We need a clamp that holds a mains supply cable inside a wall charger, so that a pull on the cable doesn't reach the terminals. The same part has to hold any cable from 8 to 22 mm thick.

The cable lies on two ribs, 4 mm apart along it; take their tops as the datum. On either side of the cable stands a boss, 7.6 mm across, with its top 11.5 mm above the ribs. The bosses are 34 mm apart and bored right down for 3.5 mm tapping screws, of which we stock the 22 mm length. Live terminals are close by, and the bay sees −30 to +40 °C and some damp. Each charger has two, which makes 200,000 a year.

One shape covers the whole range because it works either way up. It is a bar 43 × 9 mm and 4 mm thick, with an arch that rises 4 mm in the middle.

Arch up and resting on the bosses, its underside is 11.5 + 4 = 15.5 mm above the ribs, so it grips cables from 16 mm. On a 22 mm cable it rides 6.5 mm above the bosses, and a 22 mm screw still enters by 22 − 4 − 6.5 = 11.5 mm. Turned over, the hump reaches down to 7.5 mm above the ribs and holds an 8 mm cable.

Glass-filled, flame-retardant PBT stays stiff under the lasting screw force. The part moulds in a plain two-part tool, with the screw holes drafted.

The model, in CadQuery:

```python
"""Cable saddle. Turned over for cables under 16

Drawn arch up. z = 0 is the bar's underside, 11.5 above the ribs when it rests on the bosses.
"""

from math import radians, tan
import cadquery as cq

DRAFT = 1
RIB_DRAFT = 0.6
CLEAR_35 = 3.8
ENTRY_PITCH = 34
SADDLE_T = 4
SADDLE_R = 11
SADDLE_RISE = 4


def post(points, d, z0, z1):
    """Drafted bosses or cored holes, d across at z0 and narrowing toward z1."""
    height = abs(z1 - z0)
    cone = cq.Solid.makeCone(
        d / 2,
        d / 2 - height * tan(radians(RIB_DRAFT)),
        height,
        pnt=cq.Vector(0, 0, z0),
        dir=cq.Vector(0, 0, 1 if z1 > z0 else -1),
    )
    return cq.Workplane("XY").pushPoints(points).eachpoint(lambda loc: cone.moved(loc))


arch = cq.Workplane("XZ", origin=(0, 0, SADDLE_RISE - SADDLE_R))
outline = cq.Sketch().rect(ENTRY_PITCH + 9, 9).vertices().fillet(3)

saddle = (
    cq.Workplane("XZ")
    .rect(50, 2 * SADDLE_T)
    .extrude(6, both=True)
    .union(arch.circle(SADDLE_R + SADDLE_T).extrude(6, both=True))
    .cut(arch.circle(SADDLE_R).extrude(6, both=True))
    .intersect(cq.Workplane("XY").placeSketch(outline).extrude(10, taper=DRAFT))
    .cut(post([(-ENTRY_PITCH / 2, 0), (ENTRY_PITCH / 2, 0)], CLEAR_35 + 0.1, SADDLE_T, 0))
)

result = saddle
```
